This small hub carries an encoder's glass disc on the end of a motor shaft, 20,000 a year. From the shaft's shoulder, the 7.98 mm end is 9.5 mm long, with a flat 0.5 deep and 5 long centred at 4.5. The disc has a 10 mm bore and is 1 mm thick, and its front face must lie at 9.5, set to a gauge during assembly. It carries lines at radius 11 with a pitch of 0.138 mm and is centred on them, while the shaft turns, before it is fixed. A lamp's tower beside the hub reaches in to radius 8.1 and ends at 7.0. A sensor faces the disc 0.6 mm behind it. Speeds reach 4,500 rpm in clean, warm air.

With lines only 0.138 mm apart, any wobble of the disc spoils the signal. Bore and disc seat are therefore finished in one chucking, from 6061 bar, which is light and cuts cleanly.

The hub is 10 mm long. With its seat 9 mm from the front end, it stands 0.5 mm off the shaft's shoulder, so it can slide either way to the gauge.

Its body is 15 mm across, which clears the lamp's tower by 0.6 mm. Only past the tower, over the last 1.5 mm before the disc, does it widen to a 16 mm seat for the glue.

A 9.9 mm pilot leaves the disc 0.05 mm all round to be moved until its tracks run true. The pilot ends flush with the disc, clear of the sensor.

An M3 cross hole, 4 mm from the front, meets the shaft's flat. A 4 mm set screw ends level with the hub's outside at its middle. The rim of its flat end stands 0.15 mm proud of the curve, and still passes the lamp's tower by 0.45 mm as it spins.

CAD program (build123d, mm):

```python
"""Disc hub.

Z runs from the hub's front end, 0.5 behind the shaft's shoulder, toward the disc.
The places named _AT are measured from the motor's mounting face, where the shoulder lies at 162.5.
"""

from build123d import *

DISC_HUB_AT = 163
DISC_HUB_D = 15
DISC_FLANGE_D = 16
SET_SCREW_AT = 167
DISC_AT = 172
DISC_BORE = 10
DISC_T = 1
ENCODER_END_D = 8
UPRIGHT = (Align.CENTER, Align.CENTER, Align.MIN)


def top_face(y, z):
    """A plane that faces +Y at height y, with its x along the hub's axis."""
    return Plane((0, y, z), x_dir=(0, 0, 1), z_dir=(0, 1, 0))


def outline(points, plane=Plane.XY):
    """A closed outline through (x, y), or (x, y, corner radius)."""
    area = sum(a[0] * b[1] - a[1] * b[0] for a, b in zip(points, points[1:] + points[:1]))
    with BuildSketch(plane) as sketch:
        Polygon(*[p[:2] for p in (points if area > 0 else points[::-1])], align=None)
        for x, y, radius in (p for p in points if len(p) > 2):
            fillet(sketch.vertices().sort_by_distance((x, y, 0))[0], radius)
    return sketch.sketch


def half_section(points):
    """An outline through (radius, z), to be revolved."""
    return outline(points, Plane.XZ)


DISC_SEAT = DISC_AT - DISC_HUB_AT
DISC_HUB_OUTSIDE = [(DISC_HUB_D / 2 - 0.3, 0), (DISC_HUB_D / 2, 0.3), (DISC_HUB_D / 2, DISC_SEAT - 1.5), (DISC_FLANGE_D / 2, DISC_SEAT - 1.5), (DISC_FLANGE_D / 2, DISC_SEAT), (DISC_BORE / 2 - 0.05, DISC_SEAT), (DISC_BORE / 2 - 0.05, DISC_SEAT + DISC_T)]

bore = ENCODER_END_D / 2
with BuildPart() as hub:
    revolve(half_section([(bore, 0.3), (bore + 0.3, 0), *DISC_HUB_OUTSIDE, (bore, DISC_SEAT + DISC_T)]), Axis.Z)
    with Locations(top_face(0, SET_SCREW_AT - DISC_HUB_AT)):
        Cylinder(1.5, DISC_HUB_D, align=UPRIGHT, mode=Mode.SUBTRACT)

result = hub.part
```
